- Grab rail beside the driver's seat, used when climbing aboard from the front.
- Datum: machine centre; x forward, z from the ground. This is the right side, negative y.
- Two foot plates, outer faces at y −521, centred at x −932, z 1170 and x −712, z 1168. The rail ends on them.
- The seat base behind the feet has its side at y −515 and ends at x −635.
- The hand should find the grip from x −600 back to −930, near z 1500, with at least 45 mm for a glove beside the base.
- Nothing may stand out beyond y −640.
- Load: a 75 kg driver hanging on the middle of the grip, 740 N sideways.
- Outdoors; 50 a year.

One bent tube gives a smooth grip with no joint under the hand. It is 25 × 2.5 mm S235, painted black.

From each foot the tube first runs outwards to y −580. That leaves 52 mm between tube and seat base for a glove, and the rail's outside is at y −592.5. The rear leg goes straight up to z 1500. The grip runs forward to x −598, ahead of the seat base, so the front leg drops and then slopes back to reach its foot.

The legs stand 330 mm high. Shared between them, 740 N gives 122 N m each; with a section modulus of 906 mm³ that is about 135 MPa, against 235 MPa at yield, which leaves room for an uneven share.

All bends have the same 50 mm radius, two tube diameters, so one bending tool makes the whole rail.

The model, in build123d:

```python
"""Handrail right."""

import math
from build123d import *

BASE_Y = 515
RAIL_D, RAIL_WALL, RAIL_BEND, RAIL_Y, FOOT_T = 25, 2.5, 50, 580, 6
RAIL_PATH = [(-932, 1170), (-932, 1500), (-598, 1500), (-598, 1392), (-712, 1168)]


def sin(a):
    return math.sin(math.radians(a))


def tan(a):
    return math.tan(math.radians(a))


def bent_path(points, r):
    """A centre line through the corners, with bends of radius r."""
    points, edges = [Vector(*p) for p in points], []
    last = points[0]
    for before, here, after in zip(points, points[1:], points[2:]):
        a, b = (before - here).normalized(), (after - here).normalized()
        half = a.get_angle(b) / 2
        start, end = here + a * (r / tan(half)), here + b * (r / tan(half))
        edges += [Edge.make_line(last, start), Edge.make_three_point_arc(start, here + (a + b).normalized() * (r / sin(half) - r), end)]
        last = end
    return Wire([*edges, Edge.make_line(last, points[-1])])


def tube_along(points, r, d, wall=0):
    path = bent_path(points, r)
    start = Plane(path @ 0, z_dir=path % 0)
    return Solid.sweep(Face(Wire.make_circle(d / 2, start), [Wire.make_circle(d / 2 - wall, start)] if wall else []), path)


def rail_points(s):
    (xa, za), (xb, zb), y = RAIL_PATH[0], RAIL_PATH[-1], s * (BASE_Y + FOOT_T)
    return [(xa, y, za), *[(x, s * RAIL_Y, z) for x, z in RAIL_PATH], (xb, y, zb)]


with BuildPart() as p:
    add(tube_along(rail_points(-1), RAIL_BEND, RAIL_D, RAIL_WALL))

result = p.part
```
